On the right side of a scissor-lift cart, one roller runs fore and aft as the deck rises. This part guides it and forms the chassis' upper edge.

Datum: the rear end and the outer face of the chassis rail below, a 30 mm square tube.
- A front plate closes the chassis 997 mm from the datum. The roller enters from the rear.
- Roller: 43 mm diameter, 21 mm wide, with a 4 mm chamfer at its outer end, whose face lies 4 mm inside the datum face. Its centre travels from 262 to 578 mm.
- The roller pushes with up to 1 kN, mostly upwards.
- M8 bolts for stop blocks come up through the rail at 229, 526 and 620 mm, 15 mm inboard.
- A charging socket sits on the outside at 746 mm, on two M4 screws 38 mm apart, with its lead passing inwards.
- Dusty air; 50 a year.

The roller pushes up as well as down, so it needs a running face above and below. A 50 x 25 x 3 mm channel on its side gives both. Its 44 mm opening leaves the 43 mm roller 1 mm of play, and the web stands 1 mm clear of the roller's end face.

The channel is cut to the full 997 mm, open at the rear for the roller and welded to the rail and front plate. It thus serves as a frame member too. The lower flange lies on the rail; the upper one is free, and its bending under 1 kN is to be tested.

Three 9 mm holes in the lower flange take the stop bolts. The web has a 12 mm hole for the socket's lead between two 4.5 mm screw holes. S235 stock needs only sawing and drilling. The running faces are masked, because coating would wear off under the roller. At about 0.1 mm a face, it would take only 0.2 mm of the play.

CAD program (CadQuery, mm):

```python
"""Right track.

x runs forward from the rail's rear end, y down from the channel's mid-height and z inboard from the rail's outer face.
REAR_X, FRONT_X and the other _X places count from the rear axle, 236 ahead of the rail's rear end.
"""

import math
import cadquery as cq

SIDES = (-1, 1)


def cos(degrees):
    return math.cos(math.radians(degrees))


FRAME = 30
CHANNEL = (50, 25, 3)  # cold-formed; its corners, R4.5 inside at most, are drawn sharp
PLATE = 3
CLEAR = {3: 3.4, 4: 4.5, 5: 5.5, 6: 6.6, 8: 9, 10: 11}  # clearance holes
REAR_X, FRONT_X = -236, 764
RAIL_LENGTH = FRONT_X - PLATE - REAR_X
SOCKET_X = 510
SOCKET_PITCH = 38
ARM = 730
LOW_ANGLE, HIGH_ANGLE = 12, 57
ROLLER_D = 43
PIVOT_X = 740
STOP_BLOCK = (20, 15, 30)
OVERRUN = (1.5, 10)  # from the rollers at the ends of the lift to the stop blocks; 1.5 is 7 of the deck's drop
STOP_X = [PIVOT_X - ARM * cos(end) + s * ((ROLLER_D + STOP_BLOCK[0]) / 2 + gap) for end, s, gap in zip((LOW_ANGLE, HIGH_ANGLE), SIDES, OVERRUN)]
SERVICE_X = 290  # a stop block moved to this hole props the raised deck for service


def channel(length):
    """Track channel along x, its back on z = 0."""
    width, height, wall = CHANNEL
    inside = (
        cq.Workplane("XY", origin=(0, 0, wall))
        .box(length, width - 2 * wall, height - wall, centered=(False, True, False))
    )
    return cq.Workplane("XY").box(length, width, height, centered=(False, True, False)).cut(inside)


def track_rail():
    """The rollers go in at the open rear end."""
    width, _, wall = CHANNEL
    stops = (
        cq.Workplane("XZ", origin=(0, width / 2, 0))
        .pushPoints([(x - REAR_X, FRAME / 2) for x in (*STOP_X, SERVICE_X)])
        .circle(CLEAR[8] / 2)
        .extrude(wall)
    )
    return channel(RAIL_LENGTH).cut(stops)


socket = (
    cq.Workplane("XY", origin=(SOCKET_X - REAR_X, 0, 0))
    .circle(12 / 2)
    .pushPoints([(k * SOCKET_PITCH / 2, 0) for k in SIDES])
    .circle(CLEAR[4] / 2)
    .extrude(CHANNEL[2])
)

result = track_rail().cut(socket)
```
